Please design the lid of a sprayer head's dry chamber. Millimetres; z up from the head's rim, x toward the grip, origin on the pump's axis.

- Rim: Ø54.6 outside, Ø50.6 inside, with a moulding scar 4 wide and under 0.8 high on its inner edge at −x.
- Screws: 2.9×13, pan head, into bosses at z −6.5, radius 20.6, ±55° and ±125°.
- Pump: Ø8 rod; the knob's Ø9.8 foot lands at z 4 with 130 N. A solid socket roof lies at z −16.5.
- Lever: Ø4 pivots at x −17.5, y ±10.7, z −24, in slots open upward, to be kept in. Its 23 wide ramp rises past the lid beyond x 18.3.
- Lock: a toe hooks under the lid at x 23.8 to 26, z 0.7, pushing up with 10 N; the lid may be 9 wide there.
- Relief valve: Ø3.9 stem at y 20.3; Ø6.6 spring, 5.6 N.

The pump breathes through this chamber. 500,000 a year.

One PP injection moulding does several jobs here, so nothing else is needed to hold down the lever or the relief spring. The plate is 2.3 mm thick and parted at its underside.

The knob's blow would bend a plate of this span. Two props beside the rod therefore reach down to 0.2 mm above the socket's roof and pass the load on. Two posts end 0.3 mm above the lever's pivots and close their slots.

Four cups reach down to the bosses. They sink the screw heads and locate the lid inside the rim, at the price of needing a slim screwdriver bit.

For the lock, a 9 mm tongue is left between two notches that clear the lever's ramp. It is 1.6 mm thick over its last 5 mm: 10 N × 5/(9 × 1.6²/6) ≈ 13 MPa, well under PP's yield. The notches' ends also stop the lever's rise.

A 0.3 mm deep vent under the edge lets air in, and a deeper pocket within it clears the scar.

The part in FreeCAD (millimetres):

```python
"""Guide cap."""

import math

import FreeCAD as App
import Part
from FreeCAD import Vector

DRAFT = 0.6
PLAY = 0.2
WALL = 2
CHAMBER_R, RIM_Z = 27.3, 66.5
ROOM_R = CHAMBER_R - WALL
SOCKET_TOP = 50
SCREW_AT = 20.6
SCREW_ANGLES = (-125, -55, 55, 125)
SCREW_D = 2.9
BOSS_TOP = 60
CUP_FLOOR = 1.8
GATE_W, GATE_T, SCAR_H = 4, 1.2, 0.8  # the head's gate, on the inner edge of its rim above the spout, and the cap's pocket over it
ROD_D = 8
CAP_R, CAP_T, BOSS_H = 27.5, 2.3, 1.7
VENT_W, VENT_H = 6, 0.3
PIVOT_X = -17.5
PIVOT_Z = 42.5
PIN_D = 4
SADDLE_Y = 10.7
REST_W = 23
LIP_X = 26
LIP_Z = 67.2
LIP_W = 9
LIP_ROOT = 18.3
RELIEF_AT = (0, 20.3)
POPPET_STEM = 3.9


def screw_places(z):
    return [
        Vector(SCREW_AT * math.cos(math.radians(angle)), SCREW_AT * math.sin(math.radians(angle)), z)
        for angle in SCREW_ANGLES
    ]


def screw_cones(z, r1, r2, height):
    return [Part.makeCone(r1, r2, height, place) for place in screw_places(z)]


def centred_box(x, y, length, width, height):
    """Box centred on (x, y, 0)."""
    return Part.makeBox(length, width, height, Vector(x - length / 2, y - width / 2, -height / 2))


def rectangle(x, y, z, length, width):
    dx, dy = length / 2, width / 2
    return Part.makePolygon([
        Vector(x - dx, y - dy, z),
        Vector(x + dx, y - dy, z),
        Vector(x + dx, y + dy, z),
        Vector(x - dx, y + dy, z),
        Vector(x - dx, y - dy, z),
    ])


def drafted_post(x, y, length, width, depth):
    """Post that hangs from z = 0 and narrows downwards."""
    narrowing = 2 * depth * math.tan(math.radians(DRAFT))
    top = rectangle(x, y, 0, length, width)
    bottom = rectangle(x, y, -depth, length - narrowing, width - narrowing)
    return Part.makeLoft([top, bottom], True)


cup, notch = RIM_Z - BOSS_TOP, (REST_W + 1 - LIP_W) / 2

# plate with the rod's boss
profile = [
    Vector(x, 0, z)
    for x, z in [
        (ROD_D / 2 + 0.25, 0),
        (CAP_R, 0),
        (CAP_R - 0.05, CAP_T - 0.4),
        (CAP_R - 0.5, CAP_T),
        (6.5, CAP_T),
        (4.9, CAP_T + 0.6),
        (ROD_D / 2 + 0.85, CAP_T + BOSS_H),
        (ROD_D / 2 + 0.2, CAP_T + BOSS_H),
    ]
]
cap = Part.Face(Part.makePolygon(profile + profile[:1])).revolve(Vector(0, 0, 0), Vector(0, 0, 1), 360)
cap = cap.cut(Part.makeBox(CAP_R, 3 * CAP_R, CAP_R, Vector(LIP_X, -1.5 * CAP_R, -CAP_R / 2)))

# lip that the slider's toe goes under
cap = cap.cut(centred_box(LIP_X, 0, 10, LIP_W + 1, 2 * (LIP_Z - RIM_Z)))

# notches for the lever's ramp; their ends stop its rise
for side in (1, -1):
    cap = cap.cut(
        centred_box(LIP_X, side * (LIP_W + notch) / 2, 2 * (LIP_X - LIP_ROOT), notch, 3 * CAP_T)
    )

# vent
cap = cap.cut(centred_box(-CAP_R, 0, VENT_W, VENT_W, 2 * VENT_H))

# pocket over the scar of the head's gate
cap = cap.cut(centred_box(-ROOM_R, 0, 2 * (GATE_T + 2 * PLAY), GATE_W + 1, 2 * SCAR_H))

# cups that sink the screws and locate the cap
cap = cap.fuse(screw_cones(-cup, ROOM_R - SCREW_AT - 0.2, ROOM_R - SCREW_AT - 0.1, cup))
cap = cap.cut([
    Part.makeCylinder(SCREW_D / 2 + PLAY, 2 * cup, place) for place in screw_places(-2 * cup)
])
cap = cap.cut(
    screw_cones(CUP_FLOOR - cup, SCREW_D + 0.15, SCREW_D + 0.25, cup + CAP_T - CUP_FLOOR)
)

for side in (1, -1):
    # posts that close the lever's saddles
    cap = cap.fuse(
        drafted_post(
            PIVOT_X, side * SADDLE_Y, PIN_D + PLAY, 2,
            RIM_Z - (PIVOT_Z + PIN_D / 2 + 1.5 * PLAY),
        )
    )
    # props that take the knob's blow down to the pump's socket
    cap = cap.fuse(
        drafted_post(0, side * (ROD_D + 2.6) / 2, 6, 1.6, RIM_Z - (SOCKET_TOP + PLAY))
    )

# guide of the relief poppet
cap = cap.cut(
    Part.makeCylinder(POPPET_STEM / 2 + PLAY, 3 * CAP_T, Vector(*RELIEF_AT, -1.5 * CAP_T))
)

result = cap
Part.show(result)
```
